Datum: the valve seat, a flat face round a 6.1 mm bore. Depths run down from it, valve closed.

- The cap closes the lower end of a small air poppet in a hand lever valve. It keeps the sealing ring on the spool and takes the return spring.
- Spool: tapers from 6.0 mm at 0.2 deep to 4.2 mm at 1.3 deep, then has a pin of 3.02 mm diameter, 5 mm long.
- Ring: 5.3 x 1.5 mm, NBR. It must not blow out when the valve opens.
- Chamber: 11.8 mm bore with its floor 15 mm deep; air flows past the cap.
- Spring: 7.8 mm outside, 0.9 mm wire, standing on the floor. It needs about 12.3 mm of length to give 15 N.
- Travel: 3.6 mm down, then a firm stop.
- Air: 7 bar, clean and dry.
- 40 a year.

Opening air would lift a plain ring off its spool, so the cap and the spool's taper form a dovetail. The cap's recess is 8.5 mm wide. At its mouth 1.25 mm stay open, less than the ring's 1.5 mm, so the ring can't leave. It still stands proud: closed, it is squeezed from 1.5 to 1.3 mm while the metal rim stays 0.2 mm off the seat.

The rim is 10.2 mm across, which leaves 0.8 mm all round for air. Its underside, 2.75 mm deep, gives the spring 12.25 mm. Below it a 5.5 mm nose guides the spring's 6.0 mm bore. The nose ends 3.6 mm above the floor and so is also the stop.

The cap is pressed on the spool's pin. Spring and air push it on, so a light press is enough. A 3.00 mm hole would be too tight for that: 0.02 mm of interference calls for about 570 MPa in the brass round the hole, which yields at about 300. So the hole is reamed to 3.01 mm: 0.01 mm of interference takes about 280 MPa and still holds the cap. Free-cutting brass turns cleanly at this size: rim, recess and 3.01 mm hole first, then the nose.

The part in FreeCAD (millimetres):

```python
"""Poppet cap. z points up; the valve seat, from which the depths run, lies at z = -3."""

import FreeCAD as App
import Part
from FreeCAD import Vector
from math import radians, tan

BODY_Z = (-28, 17)
SPOOL_STROKE = 3.6
GROOVE_D = 8.5
GROOVE_Z = (-4.3, -3.2)
SPOOL_PIN = (3, 5)
POPPET_D, POPPET_Z, POPPET_NOSE = 10.2, -5.75, 5.5
PLUG_L = 6.5
PLUG_SEAT = (17.5, 3.5)
SPOOL_FLOOR = BODY_Z[0] + PLUG_SEAT[1] + PLUG_L


def rod(d, z0, z1):
    return Part.makeCylinder(d / 2, abs(z1 - z0), Vector(0, 0, min(z0, z1)))


def drilled(d, depth):
    """A blind hole along -z that ends in a 140 degree point."""
    point = Part.makeCone(d / 2, 0, d / 2 * tan(radians(20)), Vector(0, 0, -depth), Vector(0, 0, -1))
    return rod(d, 0, -depth).fuse(point)


(floor, mouth), end = GROOVE_Z, SPOOL_FLOOR + SPOOL_STROKE
cap = rod(POPPET_D, POPPET_Z, mouth)
cap = cap.fuse(rod(POPPET_NOSE, end, POPPET_Z)).removeSplitter()
cap = cap.cut(rod(GROOVE_D, floor, mouth))
cap = cap.cut(rod(SPOOL_PIN[0] + 0.01, floor, floor - SPOOL_PIN[1] - 0.5))  # reamed: a light press on the 3.02 mm pin
cap = cap.cut(drilled(SPOOL_PIN[0] - 0.1, SPOOL_PIN[1] + 1.5).translated(Vector(0, 0, floor)))

result = cap.removeSplitter()
Part.show(result)
```
